The lift cylinder of a demolition robot's arm is pinned between two upright 12 mm plates, whose inner faces stand 52 mm to each side of the turret's midplane. The cylinder's eye is only 50 mm wide, on a 35 mm pin. Something must carry the pin from each plate in to the eye.

The pin is locked by sleeves that expand 12.5 mm deep in its support, from faces 67 mm to each side of the midplane. The cylinder pushes with 95.5 kN, half to each side. Its 92 mm barrel begins 36 mm from the pin's axis and swings with it. With two to a machine, 120 are made a year.

Held by the plates alone, the pin would bend over a long span: 48 kN on about 45 mm, or 48,000 × 45 / 4,209 = 510 MPa. So the boss reaches inward to 1 mm from the cylinder's eye.

It is turned from S355 tube, 41 mm long, and goes through its plate from outside. A collar, 60 mm across and 3 mm long, stops on the plate's outer face and sets the depth before welding. The collar's face is also the one from which the pin is locked.

Behind the collar the boss is 55 mm thick. That leaves 10 mm of wall round the pin and 8.5 mm to the swinging barrel. Pressure in the bore is 48,000 / (35 × 41) = 33 MPa.

Welding would pull a finished bore out of line, so it is bored to 35 mm afterwards, together with its mate.

CAD program (CadQuery, mm):

```python
"""Anchor boss, about Z: z = 0 is its inner end, 26 mm from the turret's midplane, and its collar is at the top, outward.
The bore is drawn as it is finished after welding."""

import cadquery as cq

PIN_D = 35
PIN_MID = 134
BOSS_D = 60
BOSS_STEP = 5
FORK_GAP, EYE_GAP = 104, 52  # between the two plates, and between the two bosses
LEAD_IN = 1
CHEEK_T = 12

CHEEK_COLLAR = (PIN_MID - FORK_GAP) / 2 - CHEEK_T
length = (PIN_MID - EYE_GAP) / 2
neck = (BOSS_D - BOSS_STEP) / 2

result = (
    cq.Workplane("XY")
    .circle(neck)
    .extrude(length - CHEEK_COLLAR)
    .faces(">Z")
    .workplane()
    .circle(BOSS_D / 2)
    .extrude(CHEEK_COLLAR)
    .faces(">Z")
    .workplane()
    .hole(PIN_D)
    # a lead-in at each edge of the two ends
    .faces("<Z or >Z")
    .edges()
    .chamfer(LEAD_IN)
)
```
